This part carries a microscope's slide holder 76 mm sideways, in a channel 15.1 mm wide and 5.8 mm deep.

Depths are from the stage's top, widths from the channel's front wall, lengths rightward from the left holder screw.
- No play: it runs on two rows of caged 2.5 mm balls, centres 2.7 deep, at widths 0.4 and 14.7. It holds two 1 mm race wires a side. Cages (outer balls 58.8 apart) roll with their centres between lengths 28.5 and 66.5, and must not creep out.
- Holder: M3 screws at lengths 0 and 38, width 5.1; it clears the stage by 0.3.
- Rack beneath, top 5.5 deep: M2 screws at 49.5 and 123.5, width 5.1; ends at 130.
- Stop: fixed 3 mm pin, width 10.1, tip 4.0 deep, met at 47.5 and 123.5 with 47 N.
- Scale for a 0.9 mm vernier behind, lengths 32.5 to 117.5.
- An end cover takes one M2 screw.
- Ethanol wiping. 5,000 yearly.

Hard wires carry the balls, so the bar itself can be plain 6063 aluminium. I start from flat bar, 13.5 x 5.8 mm and 143 mm long, which leaves 0.8 mm to each wall and 0.3 mm to the channel's floor. Its top stands 0.3 mm above the stage and so lifts the holder clear.

Both race grooves are milled in one clamping. They are then parallel, and the fit stays the same along the whole travel. Each is 3.5 mm high and 1.3 mm deep, which leaves a solid core of 10.9 mm for the screws. Small pins in the groove floors catch the end balls about 1 mm beyond their normal path, so the cages cannot creep out.

The stop pin runs in a groove underneath, 79 mm long: 79 - 3 = 76 mm of travel. Its end takes 47 / (3 x 1.5) = 10 MPa, little for aluminium.

The rack's screw heads are sunk below the holder. Along the rear edge, 86 marks at 1 mm serve the vernier over the full travel.

CAD program (build123d, mm):

```python
"""Cross slide.

x runs rearward, y leftward and z up. The stage's top is at z = 17, the channel's front wall at x = 60.4 and the left holder screw at y = 47.5.
"""

from collections import namedtuple
from build123d import *

Bore = namedtuple("Bore", "at way d depth kind")
DOWN = (0, 0, -1)
LEFT = (0, 1, 0)
RIGHT = (0, -1, 0)
SIDES = (1, -1)
CUT = Mode.SUBTRACT
RMS = 20.32
PITCH = {1.6: 0.35, 2: 0.4, 2.5: 0.45, 3: 0.5, 4: 0.7, 5: 0.8, RMS: 0.706, 28: 1}
TICK_DEPTH = 0.15
BED_HALF = 43.5
FORE, AFT, CROSS_RIGHT, CROSS_LEFT = 41, 12, 56, 20
STOP_W = 4
CROSS_STOP_Z = 13.3
CROSS_FRONT = 61.2
CROSS_REAR = 74.7
CROSS_FLOOR = 11.5
CROSS_TOP = 17.3
CROSS_FROM = -89.5
CROSS_TO = 53.5
CROSS_X = (CROSS_FRONT + CROSS_REAR) / 2
RACE_W = 3.5
RACE_FLOOR = 1.72
RACE_GAP = 0.8
FORE_RACE_Z = 3.4
CROSS_RACE_Z = 14.3
FORE_CAGE_X = 15
CROSS_CAGE_Y = -9
CAGE_L = 64
CROSS_STOP = (70.5, -56, 5)
CROSS_RACK_SCREWS = (-76, -2)
CROSS_SCREW_X = 65.5
HOLDER_SCREWS = [(65.5, 9.5), (65.5, 47.5)]
CROSS_SCALE = (-70, 1, 86)
CROSS_TICKS = Pos(CROSS_REAR, 0, CROSS_TOP) * Rot(0, 0, 90)


def placed(frame, hole):
    axis = Axis(hole.at, hole.way).located(frame)
    return hole._replace(at=tuple(axis.position), way=tuple(axis.direction))


FORE_RACES = [Pos(FORE_CAGE_X, s * (BED_HALF + RACE_GAP / 2), FORE_RACE_Z) * Rot(90 - s * 90, 0, 0) for s in SIDES]  # left, right
CROSS_RACES = [Pos(x - s * RACE_GAP / 2, 0, CROSS_RACE_Z) * Rot(0, 0, 90) * Rot(90 - s * 90, 0, 0) for s, x in zip(SIDES, (CROSS_FRONT, CROSS_REAR))]  # front, rear
CAGES = FORE_RACES + [race * Pos(CROSS_CAGE_Y, 0) for race in CROSS_RACES]
BED_PINS, CROSS_PINS = [[placed(cage, Bore((s * (CAGE_L + travel) / 2, -RACE_FLOOR, 0), RIGHT, 1, 3, "blind")) for cage in cages for s, travel in zip(SIDES, travels)]
                        for cages, travels in ((CAGES[:2], (AFT, FORE)), (CAGES[2:], (CROSS_RIGHT, CROSS_LEFT)))]
CROSS_HOLES = [*(Bore((*p, CROSS_TOP), DOWN, 3, CROSS_TOP - CROSS_FLOOR, "tap") for p in HOLDER_SCREWS),
               *(Bore((CROSS_SCREW_X, y, CROSS_TOP), DOWN, *size) for y in CROSS_RACK_SCREWS for size in ((2.4, CROSS_TOP - CROSS_FLOOR, "through"), (4.2, 2.4, "flat"))),
               Bore((CROSS_X, CROSS_FROM, CROSS_RACE_Z), LEFT, 2, 5, "tap blind")]


def outline(points):
    """A face from corners (x, y), arcs (x, y on the way, x, y at the end) and tangent arcs (any label, x, y)."""
    edges = []
    for a, b in zip(points, [*points[1:], points[0]]):
        if len(b) == 4:
            edges.append(Edge.make_three_point_arc(a[-2:], b[:2], b[2:]))
        elif len(b) == 3:
            edges.append(Edge.make_tangent_arc(a[-2:], edges[-1] % 1, b[1:]))
        elif a[-2:] != b:
            edges.append(Edge.make_line(a[-2:], b))
    face = Face(Wire(edges))
    return face if face.normal_at().Z > 0 else -face


def spun(points):
    """A solid about z from an outline of (radius, z)."""
    with BuildPart() as part:
        revolve(Plane.XZ * outline(points), Axis.Z)
    return part.part


def slab(x0, x1, y0, y1, z0, z1):
    return Solid.make_box(x1 - x0, y1 - y0, z1 - z0, Plane((x0, y0, z0)))


def drill_size(hole):
    if hole.kind.startswith("tap"):
        return round((hole.d - PITCH[hole.d]) * 20) / 20
    return round(hole.d - 0.2, 1) if hole.kind.startswith("ream") else hole.d


def drill_depth(hole):
    return hole.depth + (3 * PITCH[hole.d] if hole.kind == "tap blind" else 0)


def bored(holes):
    cutters = []
    for hole in holes:
        r, core, deep = hole.d / 2, drill_size(hole) / 2, drill_depth(hole)
        wall = [] if hole.kind == "sink" else [(r, hole.depth)]
        floor = [(core, hole.depth), (core, deep), (0, deep + 0.6 * core)] if hole.kind.endswith("blind") else [(0, hole.depth)]
        cutters.append(Plane(hole.at, z_dir=hole.way) * spun([(0, 0), (r, 0), *wall, *floor]))
    return cutters


def tick_length(k):
    return 3.5 if k % 5 == 0 else 2.2


def ticks(scale, place):
    """Vee grooves that start on the x axis and run toward +y."""
    first, pitch, count = scale
    vee = Plane.XZ * outline([(0, -TICK_DEPTH), (TICK_DEPTH, 0), (-TICK_DEPTH, 0)])
    return [place * Solid.extrude(Pos(first + k * pitch, 0) * vee, (0, tick_length(k), 0)) for k in range(count)]


def race_grooves(races):
    return [race * slab(-100, 100, -RACE_FLOOR, RACE_FLOOR, -RACE_W / 2, RACE_W / 2) for race in races]


with BuildPart() as slide:
    add(slab(CROSS_FRONT, CROSS_REAR, CROSS_FROM, CROSS_TO, CROSS_FLOOR, CROSS_TOP))
    add(race_grooves(CROSS_RACES), mode=CUT)
    add(bored(CROSS_HOLES + CROSS_PINS), mode=CUT)
    x, y, _ = CROSS_STOP
    with BuildSketch():  # the stop pin's groove
        SlotCenterPoint((x, y + (CROSS_RIGHT - CROSS_LEFT) / 2), (x, y + CROSS_RIGHT - 0.5), STOP_W)
    extrude(amount=CROSS_STOP_Z, mode=CUT)
    add(ticks(CROSS_SCALE, CROSS_TICKS), mode=CUT)

result = slide.part
```
